A spraying drone stands on two level skids, each carried by two legs. This part joins leg and skid.

Datum: the point where the two axes meet. The skid is a 20 mm aluminium tube that runs through. The leg, also a 20 mm tube, ends 13 mm above that point; it leans 5.1 degrees from square, toward the skid's middle. On the other side a foam sleeve on the skid begins 18 mm away, and that sleeve touches the ground.

In a hard landing the ground pushes with 490 N at the sleeve's middle, 73 mm out, so the joint also sees up to 36 N m. A dealer must be able to take the leg out again; the skid may stay for good. Mud, stubble and fertiliser are normal. We need 1,600 a year, all alike.

Two tubes at an odd angle are awkward to machine but easy to mould, so this is an injection moulding in PA6-GF30. Moulded solid it would be 26 mm thick, slow to cool and full of voids, so cores leave both bores 1 to 2 mm narrow. They are drilled to 20.25 mm afterwards, because bores used as moulded would need draft and grip only at one end.

The leg's socket is 25.6 mm outside and reaches 46 mm up, so it holds 33 mm of leg. Near the leg's end its section modulus is about 1,000 mm³; 36 N m gives 36 MPa, well inside the 100 MPa or so that the glass-filled nylon bears when damp. But the socket meets the skid's sleeve at just that height, and a sharp corner there can triple the stress to about 108 MPa and crack the part in a hard landing. So a 2 mm radius runs all round that corner; with a notch factor of about 1.7 it sees 61 MPa.

The socket is slit only from 27 mm upward, clear of that section, and an M3 screw through a 9 mm lug clamps the leg, so that it can be taken out. The skid's sleeve has no slit and is 34 mm long, for bonding, and ends just short of the foam.

The part in CadQuery (millimetres):

```python
"""Skid tee."""

import math
import cadquery as cq

DRILL_CONE = math.tan(math.radians(31))  # a 118 degree point
CLEAR = {3: 3.4, 4: 4.5, 5: 5.5}  # clearance holes, ISO 273 medium
LOWER_Z = 454
LEG_D = 20
LEG_TOP = (134, 100, LOWER_Z)
LEG_FOOT = (272, 141, 17)
LEG_ENDS = (12, 13)
LEG_RUN = cq.Vector(*LEG_FOOT) - cq.Vector(*LEG_TOP)
LEG_LEAN = math.degrees(math.asin(LEG_RUN.y / LEG_RUN.Length))
TEE_L, TEE_D, TEE_H, TEE_CLAMP = 34, 26, 46, (17.5, 40)
TEE_LUG_W, TEE_BORE, TEE_DRAIN = 9, LEG_D + 0.25, 16
TEE_ROUND = 2  # in the corner between socket and sleeve, where a hard landing bends the tee most


def both_sides(half):
    """A half outline on +x, closed by its mirror image."""
    return [*half, *((-x, y) for x, y in reversed(half))]


def lathe_x(points):
    """Revolves (x, radius) points about x."""
    return cq.Workplane("XY").polyline(points).close().revolve(360, (0, 0, 0), (1, 0, 0))


def lathe_z(points):
    """Revolves (radius, z) points about z."""
    return cq.Workplane("XZ").polyline(points).close().revolve(360, (0, 0, 0), (0, 1, 0))


def lean(body):
    """Moves a body from the leg's frame into its tee."""
    return body.rotate((0, 0, 0), (0, 1, 0), -LEG_LEAN)


def tee_slit():
    return (
        cq.Workplane("YZ", origin=(-7, 0, 0))
        .polyline(both_sides([(0.7, TEE_H - 19), (1.2, TEE_H + 30)]))
        .close()
        .extrude(-16)
    )


def tee_blank():
    """The tee without its two bores."""
    r, (x, z) = TEE_D / 2, TEE_CLAMP
    sleeve = lathe_x([(-TEE_L / 2, 0), (-TEE_L / 2, r - 0.3), (0.3 - TEE_L / 2, r + 0.3), (TEE_L / 2 - 0.3, r + 0.3), (TEE_L / 2, r - 0.3), (TEE_L / 2, 0)])
    socket = lathe_z([(0, 0), (r - 0.2, 0), (r - 0.2, z - 6), (r + 1, z - 5), (r + 1, TEE_H - 1), (r - 0.4, TEE_H), (0, TEE_H)])
    tee = sleeve.union(lean(socket))
    tee = tee.edges("%BSPLINE").fillet(TEE_ROUND)  # so far only that corner is neither line nor circle
    lug = (
        cq.Workplane("XZ", origin=(-x + 2, 0, z))
        .placeSketch(cq.Sketch().rect(13, 10).vertices().fillet(3))
        .extrude(TEE_LUG_W / 2, taper=2)
        .mirror("XZ", union=True)
    )
    screw = cq.Workplane("XZ", origin=(-x, 6, z)).circle(CLEAR[3] / 2).extrude(12)
    return tee.union(lean(lug)).cut(lean(tee_slit())).cut(lean(screw))


bore = cq.Workplane("YZ", origin=(-TEE_L, 0, 0)).circle(TEE_BORE / 2).extrude(2 * TEE_L)
seat = lathe_z([(0, 0), (TEE_DRAIN / 2, 0), (TEE_DRAIN / 2, LEG_ENDS[1] - DRILL_CONE * (TEE_BORE - TEE_DRAIN) / 2), (TEE_BORE / 2, LEG_ENDS[1]), (TEE_BORE / 2, TEE_H), (0, TEE_H)])

result = tee_blank().cut(bore).cut(lean(seat))
```
